Two identical sliders, turned 180° to each other, lock a robot's gripper to a centring pin. Design the slider; 80 a year.

Pin axis at the origin, the slider moves along x, in mm. The pin is 20 across with a groove of 12. The groove's upper flank is a 10° cone, 4.39 above the track's floor at radius 10 and lower toward the axis. The track is 62 x 29.2 with 2.6 corners, 4.7 deep and covered. Both sliders share it at one level. A slot 14.4 wide leads out through the ring, which is 75 across.

A coil spring 4.2 across and 15 long lies on the x axis from x = 12 to 27, between this slider and the other; a second lies opposite.

Pressing by thumb frees the pin. Released, the slider must draw the tool tight with 0.2 of scatter in height, and hold about 150 N without creeping back.

A slider that pulls would need its hook on the near side. Pushing is easier for a thumb, so the hook sits beyond the pin, joined to the push head by one side arm 3.9 mm wide. The slider is open on the other side, where its twin's arm passes at the same level.

The hook's top is ground to the flank's 10°. That angle is shallow enough for friction to hold it, and 1.2 mm of spare travel each way takes up 1.2 x tan 10° = 0.21 mm. The flank presses on the hook's last 2.4 mm, which bridge the pin's hole in the track floor, so the hook does bend a little. Even a bare strip 2.4 mm wide and 4 mm thick across that 13 mm gap would see only 150 x 13 / 4 / (2.4 x 4² / 6) = 76 MPa, which is little for hardened steel.

At rest the hook's edge is 7.6 mm from the axis. A push of 3 mm takes it to 10.6 mm, clear of the pin, and there the head meets the ring. Notches 4.6 mm wide keep the springs in place.

The outline is laser-cut in O1 tool steel, hardened to 54 HRC, then ground on both faces to 4.6 mm and on the wedge. Blackening protects it.

The model, in build123d:

```python
"""Lock slider. Its hook wedges in the pin's groove on the far side; pressed in until its head meets the ring, it frees the tool."""

from math import radians, sqrt, tan
from build123d import *

CHANGER_D = 75
CHANGER_RING = 21
CHANGER_BUTTON = (43, 14)
CHANGER_PIN = 20
LOCK_TRACK = (31, 14.6)
LOCK_SLIDER = 4.6
LOCK_STROKE = 3
LOCK_HOOK, LOCK_WEDGE, LOCK_TAKE_UP = 7.6, 10, 1.2
LOCK_SPRING_X = 12
LOCK_SPRING_D = 4.2
LOCK_SPRING_FITTED = 15
X, Y, Z = Vector(1, 0, 0), Vector(0, 1, 0), Vector(0, 0, 1)
CUT = Mode.SUBTRACT


def outline(points):
    """A polygon; a third number rounds that corner."""
    flat = [p[:2] for p in points]
    turning = sum(a[0] * b[1] - a[1] * b[0] for a, b in zip(flat, flat[1:] + flat[:1]))
    face = Face(Wire.make_polygon(flat if turning > 0 else flat[::-1]))
    for p in points:
        if len(p) > 2 and p[2]:
            face = face.fillet_2d(p[2], [face.vertices().sort_by_distance((*p[:2], 0))[0]])
    return face


def prism(sketch, low, high, axis="z", mode=Mode.ADD):
    """Extrudes one sketch or several along an axis; they are drawn in the other two coordinates."""
    plane, way = {"x": (Plane.YZ, X), "y": (Plane.XZ, Y), "z": (Plane.XY, Z)}[axis]
    faces = [f.moved(Location(way * low) * plane.location) for s in (sketch if isinstance(sketch, list) else [sketch]) for f in s.faces()]
    extrude(faces, amount=high - low, dir=way, mode=mode)


LOCK_Z = CHANGER_RING - LOCK_SLIDER - 0.1
WEDGE_END = CHANGER_PIN / 2 + LOCK_TAKE_UP


def wedge_point(r):
    """(distance from the axis, height) on the slope that the pin's flank and the hooks share."""
    return r, LOCK_Z + LOCK_SLIDER - (WEDGE_END - r) * tan(radians(LOCK_WEDGE))


def lock_slider_outline():
    (end, half), (tip, wide), arm, hook, notch = LOCK_TRACK, CHANGER_BUTTON, CHANGER_PIN / 2 + 0.5, -LOCK_HOOK, LOCK_SPRING_D / 2 + 0.2
    near, far, edge, end = -LOCK_SPRING_X, LOCK_SPRING_X + LOCK_SPRING_FITTED, 0.4 - arm, end - LOCK_TAKE_UP
    head = sqrt(CHANGER_D ** 2 - (wide + 0.4) ** 2) / 2 + LOCK_STROKE
    button = [(end, wide / 2), (head, wide / 2), (head, wide / 2 + 2), (tip, wide / 2 + 2, 1.5)]
    return outline([(hook, edge, 0.5), (hook, arm, 0.5), (far - 3, arm, 1), (far - 3, notch), (far, notch, 0.2), (far, -notch, 0.2), (far - 3, -notch), (far - 3, edge, 0.5), (end, edge, 0.5),
                    *[(x, -y, *r) for x, y, *r in button], *button[::-1], (end, half - 0.2, 3), (near - 3, half - 0.2, 1),
                    (near - 3, notch), (near, notch, 0.2), (near, -notch, 0.2), (near - 3, -notch), (near - 3, edge, 1)])


WEDGE_SPAN = (-LOCK_TRACK[1] - 1, LOCK_TRACK[1] + 1)  # the wedge is ground right across

slope = [(-r, z - LOCK_Z) for r, z in map(wedge_point, (WEDGE_END, LOCK_HOOK - 1))]
with BuildPart() as slider:
    prism(lock_slider_outline(), 0, LOCK_SLIDER)
    prism(outline([*slope, (slope[1][0], LOCK_SLIDER)]), *WEDGE_SPAN, "y", CUT)

result = slider.part
```
